Behind the lens of a toy drone's tilting camera sits the servo that turns it. This piece is the rear half of their case, and it swings with them through 90°, its back rising.

All sizes are from the tilt axis and the centre plane. The joint with the front half is the upright plane through the axis.

- Front half at the joint: 22.6 wide, 16.4 high, lower right corner cut by 5.5 mm. Its 1.4 mm pegs, 2.1 long, are at 8.6 left and 5.6 up, 8.6 left and 5.6 down, 8.6 right and 5.6 up.
- Servo: 6.2 high, from 3.2 right to 9.8 left, reaching 10 mm behind the axis. Peak torque 12 mN·m; its 3.2 mm output leaves left along the axis, the leads right.
- Bearings: 6.2 mm bore, 11.7 to 12.7 mm from centre each side.
- A fixed bar passes 12.6 mm above the axis, a wall 13 mm behind it.

Make 200,000 a year.

The bar overhead decides the shape. The servo needs the back to reach 11.4 mm behind the axis. At the full half height of 8.2 mm its upper corner would swing at 14.0 mm and hit the bar. So the case narrows to 4.15 mm half height at the rear, where the corner swings at √(11.4² + 4.15²) = 12.1 mm. That clears the bar by 0.5 mm and the wall by 0.9 mm.

It is moulded in ABS with 1.2 mm walls, open at the joint so that the core draws forward.

Two upright ribs, cut out to the servo's height with 0.02 mm a side, hold it against turning. Over their 8 mm depth the peak torque is a couple of about 1.5 N.

Three bosses have 1.6 mm sockets for the pegs. Half trunnions, 6 mm outside and 4 mm inside, reach 13 mm from centre and let output and leads through.

The model, in FreeCAD:

```python
"""Camera back, in the drone's axes: x to its left, y to its rear, z up. The tilt axis runs along x at y = -52.5, z = 17.1."""

import math
import FreeCAD as App
import Part
from FreeCAD import Vector

WALL = 1.0
THIN = 1.0
CASE = 1.2
LEAST_DRAFT = 0.6
PLAY = 0.1
TIGHT = 0.02
BOSS_R = 1.7
PEG_R = 0.8
TILT_Y = -52.5
TILT_Z = 17.1
POD_X = 11.3
POD_H = 8.2
POD_BACK = -41.1
POD_BACK_H = 4.3
POD_CORNER = 5.5
POD_ROUND = 2.7
TRUNNION_R, TRUNNION_END = 3, 13
SERVO_X = (-3.2, 9.8)
SERVO_Y = (-3.2, 10)
SERVO_H = 3.1


def outline(points, r, y):
    """A closed polygon of x and z at the level y, its corners rounded by r."""
    corners = [Vector(x, y, z) for x, z in points]
    arcs = []
    for a, b, c in zip([corners[-1], *corners], corners, [*corners[1:], corners[0]]):
        to_a = (a - b).normalize()
        to_c = (c - b).normalize()
        half = to_a.getAngle(to_c) / 2
        middle = (to_a + to_c).normalize()
        reach = r / math.tan(half)
        arcs.append((b + to_a * reach, b + middle * (r / math.sin(half) - r), b + to_c * reach))
    edges = []
    for arc, following in zip(arcs, [*arcs[1:], arcs[0]]):
        edges.append(Part.Arc(*arc).toShape())
        edges.append(Part.LineSegment(arc[2], following[0]).toShape())
    return Part.Wire(edges)


def inset(points, by):
    """A counterclockwise polygon's corners, with each side moved inward."""
    moved = []
    for a, b, c in zip([points[-1], *points], points, [*points[1:], points[0]]):
        m, n = (Vector(p[1] - q[1], q[0] - p[0], 0).normalize() for p, q in ((a, b), (b, c)))
        shift = (m + n) * (by / (1 + m.dot(n)))
        moved.append((b[0] + shift.x, b[1] + shift.y))
    return moved


def pod_corners(half=POD_H, corner=POD_CORNER):
    return [(POD_X, TILT_Z + half), (-POD_X, TILT_Z + half), (-POD_X, TILT_Z - half + corner), (corner - POD_X, TILT_Z - half), (POD_X, TILT_Z - half)]


def trunnions(near, far):
    """Half of each hollow trunnion, on one side of the case's seam."""
    length = TRUNNION_END - (POD_X - 0.6)
    left = Part.makeCylinder(TRUNNION_R, length, Vector(POD_X - 0.6, TILT_Y, TILT_Z), Vector(1, 0, 0))
    right = Part.makeCylinder(TRUNNION_R, length, Vector(0.6 - POD_X, TILT_Y, TILT_Z), Vector(-1, 0, 0))
    side = Part.makeBox(40, far - near, 30, Vector(-20, near, 0))
    return [left.common(side), right.common(side)]


POD_PEGS = [(-8.6, TILT_Z + 5.6), (8.6, TILT_Z + 5.6), (8.6, TILT_Z - 5.6)]


def pod_back_body(inward):
    """It narrows to the rear, to swing up under the nose."""
    rows = [(TILT_Y, POD_H, POD_CORNER, 0), (TILT_Y + 3.6, POD_H - 0.1, POD_CORNER, 0.05), (POD_BACK - inward, POD_BACK_H + 0.35 * inward, 2.6, 0.15)]
    return Part.makeLoft([outline(inset(pod_corners(half, corner), inward + narrow), POD_ROUND - inward, y) for y, half, corner, narrow in rows], True, True)


def boss(x, z):
    """A peg's boss, narrowing from the back to the seam."""
    length = POD_BACK - TILT_Y
    r = BOSS_R + 0.2
    return Part.makeCone(r, r - length * math.tan(math.radians(LEAST_DRAFT)), length, Vector(x, POD_BACK, z), Vector(0, -1, 0))


def rib(x):
    """An upright rib, narrowing from the back to its front edge."""
    front = TILT_Y + 2
    wide = 1.2 / 2
    slim = wide - (POD_BACK - front) * math.tan(math.radians(LEAST_DRAFT))
    z = TILT_Z - 10
    points = [Vector(x - slim, front, z), Vector(x + slim, front, z), Vector(x + wide, POD_BACK, z), Vector(x - wide, POD_BACK, z)]
    return Part.Face(Part.makePolygon([*points, points[0]])).extrude(Vector(0, 0, 20))


part = pod_back_body(0).multiFuse(trunnions(TILT_Y, POD_BACK)).removeSplitter()
part = part.cut(pod_back_body(CASE))

within = pod_back_body(THIN / 2)
part = part.multiFuse([boss(x, z).common(within) for x, z in POD_PEGS]).removeSplitter()
part = part.multiFuse([rib(x).common(within) for x in (0, 5)]).removeSplitter()  # ribs that locate the servo

servo = Part.makeBox(
    SERVO_X[1] + 0.05 - (SERVO_X[0] - PLAY),
    SERVO_Y[1],
    2 * (SERVO_H + TIGHT),
    Vector(SERVO_X[0] - PLAY, TILT_Y, TILT_Z - SERVO_H - TIGHT),
)
part = part.cut(servo)
for x, z in POD_PEGS:
    part = part.cut(Part.makeCylinder(PEG_R, 2.4, Vector(x, TILT_Y, z), Vector(0, 1, 0)))
part = part.cut(Part.makeCylinder(TRUNNION_R - WALL, 40, Vector(-20, TILT_Y, TILT_Z), Vector(1, 0, 0)))

result = part.removeSplitter()
Part.show(result)
```
